Four motor cables of an underwater vehicle end here, and each divides into three single wires. The twelve soldered joints must stay dry at 30 m for the vehicle's life.

- The cables, 7 mm thick, come straight down from above, side by side in one row, 30 across.
- The wires are 2.4 thick and leave in four bundles of three, two to each side.
- The joints are made above and drawn down, then buried in poured epoxy. Whoever pours should see whether it has filled.
- Mounting: the front face of an upright plate, 28 wide. Two M3 screws come through it from behind, 16 apart at one height, and stand 6.5 out of the face.
- Room: 30 ahead of the plate, where the hull begins, and 80 across.
- 200 a year.

The epoxy keeps the water out, so this box is only a mould that stays on. Clear acrylic shows any gap in the pour. At 200 a year I mill it from the solid, which gives one pocket without a joint that could leak resin.

Outside it is 27 × 39 × 18 high. The pocket is 17 × 34 and 15.5 deep, open at the top, with corners of 3.5 radius for the cutter. Three walls and the floor are 2.5 thick. The rear wall is 7.5, because it takes the two M3 threads: the screws reach 6.5 into it and stop short of the joints. Their holes open into the pocket, so with the screws in, a dab of putty closes each from inside before the pour; otherwise resin runs into the threads and glues the screws.

Two 5.6 mm holes go through each side wall, 8 apart and at half height. Three 2.4 mm wires in a triangle measure 5.2 across, so each bundle slides through, and little is left to stop up before pouring.

CAD program (build123d, mm):

```python
"""Splice box. The origin is under the pocket's middle; +x points to the plate, whose front face is at x = 16.

The heights in FOOT_SCREWS and BOX_FLOOR_Z are measured on the vehicle.
"""

from build123d import *

SIDES = (-1, 1)  # port, starboard
FOOT_SCREWS = [(s * 8, 125) for s in SIDES]
BOX_L, BOX_W, BOX_H, BOX_FLOOR_Z = 22, 39, 18, 116
BOX_WALL, BOX_BACK, BOX_CORNER, BOX_HOLE_D, BOX_HOLE_Z, BOX_HOLES = 2.5, 7.5, 3.5, 5.6, 9, 8

with BuildPart() as box:
    with Locations((-BOX_L / 2, 0)):
        Box(BOX_L - BOX_WALL + BOX_BACK, BOX_W, BOX_H, align=(Align.MIN, Align.CENTER, Align.MIN))
    with BuildSketch(Plane.XY.offset(BOX_WALL)):
        RectangleRounded(BOX_L - 2 * BOX_WALL, BOX_W - 2 * BOX_WALL, BOX_CORNER)
    extrude(amount=BOX_H, mode=Mode.SUBTRACT)
    with BuildSketch(Plane.XZ), Locations((0, BOX_HOLE_Z)), GridLocations(BOX_HOLES, 0, 2, 1):
        Circle(BOX_HOLE_D / 2)
    extrude(amount=BOX_W, both=True, mode=Mode.SUBTRACT)
    with BuildSketch(Plane.YZ), Locations(*[(y, z - BOX_FLOOR_Z) for y, z in FOOT_SCREWS]):
        Circle(1.5)  # M3
    extrude(amount=BOX_L, mode=Mode.SUBTRACT)

result = box.part
```
